- Holds a drone's folding arm at both ends of its swing, 120° or 180°. It turns with the arm and slides along the hinge pin. Datum: hinge axis, heights from the body's seat.
- Below: a fixed acetal cam, face at 5.7. Its two ring tracks meet at radius 3.2. The outer has notches 1.5 deep, centred 105° to each side of the cut corner of its hexagonal foot, with floors 44° wide and 26° ramps; the inner has the same, half a turn on.
- Around: the arm's bore, at least 8.9 mm, with keyways 2.8 and 2.0 mm wide, opposite each other, reaching radius 6.0. At its two stops the wide keyway stands 90° to either side of the fixed cam's cut corner in an arm that swings 180°, and 120° to either side in one that swings 120°. The bore ends at 9.2.
- Through the middle: a 3.9 mm pin.
- Above: a spring, 7.8 mm outside, seated at 7.9; 50 N at a stop, 70 N on the crest.
- At each stop the arm must still be pressed home.
- 240,000 a year, greased, unsealed.

To press the arm home, the cam must stop before its lobes reach the notch floors. I leave 8° of each 26° ramp unused, which sets the body's underside at 6.16 mm. At 50 N the ramp gives 50 x 1.5 / 0.454 = 165 N·mm before friction.

There are two lobes, half a turn apart, so the spring's push is shared on both sides of the pin. One runs on the outer track and one on the inner, because on a single track each would fall into the other's notches. They keep 0.15 mm from the line where the tracks meet. Each is 30° wide at its tip and 1.5 mm high.

The disc is 8.7 mm across with a 4.1 mm bore. Its keys are 2.6 and 1.8 mm wide, so it cannot go in half a turn out. PA6 runs well against acetal, and two unlike plastics wear less than a pair of the same. The gate is on the wide key's end, at radius 5.4, where the keyway has room for its mark.

The part in CadQuery (millimetres):

```python
"""Sliding cam."""

import math
import cadquery as cq

LEAD_IN = 0.3
CAM_D = 9
CAM_FACE = 5.7
CAM_BACK = 7.9
SLIDER_D, TRACK_R, TRACK_PLAY = 8.7, 3.2, 0.15  # the outer and the inner track meet at TRACK_R
LOBE_H, LOBE_TIP, RAMP, RAMP_LEFT = 1.5, 30, 26, 8  # at either stop a lobe still has RAMP_LEFT degrees of its ramp ahead, and presses the arm home
KEY_W = (2.6, 1.8)
KEY_R = 5.4
PIN_BORE = 4
SIDES = (1, -1)


def polar(r, angle):
    return r * math.cos(math.radians(angle)), r * math.sin(math.radians(angle))


def wedge(r0, r1, middle, span):
    """An outline between two radial lines."""
    return [polar(r, middle + s * span / 2) for r, s in ((r0, -1), (r1, -1), (r1, 1), (r0, 1))]


def lobe(base, tip, span, middle):
    """A lobe, span degrees wide at its tip, with a ramp on either side."""
    return (
        cq.Workplane("XY", origin=(0, 0, tip))
        .polyline(wedge(1, CAM_D, middle, span)).close()
        .workplane(offset=base - tip)
        .polyline(wedge(1, CAM_D, middle, span + 2 * RAMP)).close()
        .loft(ruled=True)
    )


root = CAM_FACE + LOBE_H * RAMP_LEFT / RAMP

# a lobe on the outer track, and its twin on the inner track, half a turn on
outer = lobe(root, root - LOBE_H, LOBE_TIP, 0).cut(
    cq.Workplane("XY").circle(TRACK_R + TRACK_PLAY).extrude(CAM_BACK)
)
inner = lobe(root, root - LOBE_H, LOBE_TIP, 180).intersect(
    cq.Workplane("XY").circle(TRACK_R - TRACK_PLAY).extrude(CAM_BACK)
)

cam = (
    cq.Workplane("XY", origin=(0, 0, root))
    .circle(1.5 * CAM_D)
    .extrude(CAM_BACK - root)
    .union(outer)
    .union(inner)
    .intersect(cq.Workplane("XY").circle(SLIDER_D / 2).extrude(CAM_BACK))
)

# the two keys, along X
for wide, s in zip(KEY_W, SIDES):
    cam = cam.union(
        cq.Workplane("XY", origin=(s * KEY_R / 2, 0, root))
        .rect(KEY_R, wide)
        .extrude(CAM_BACK - root)
    )

# the pin's bore, with a lead-in at the back
bore = PIN_BORE + 0.1
result = (
    cam.faces(">Z")
    .workplane(origin=(0, 0, CAM_BACK))
    .cskHole(bore, bore + 2 * LEAD_IN, 90)
)
```
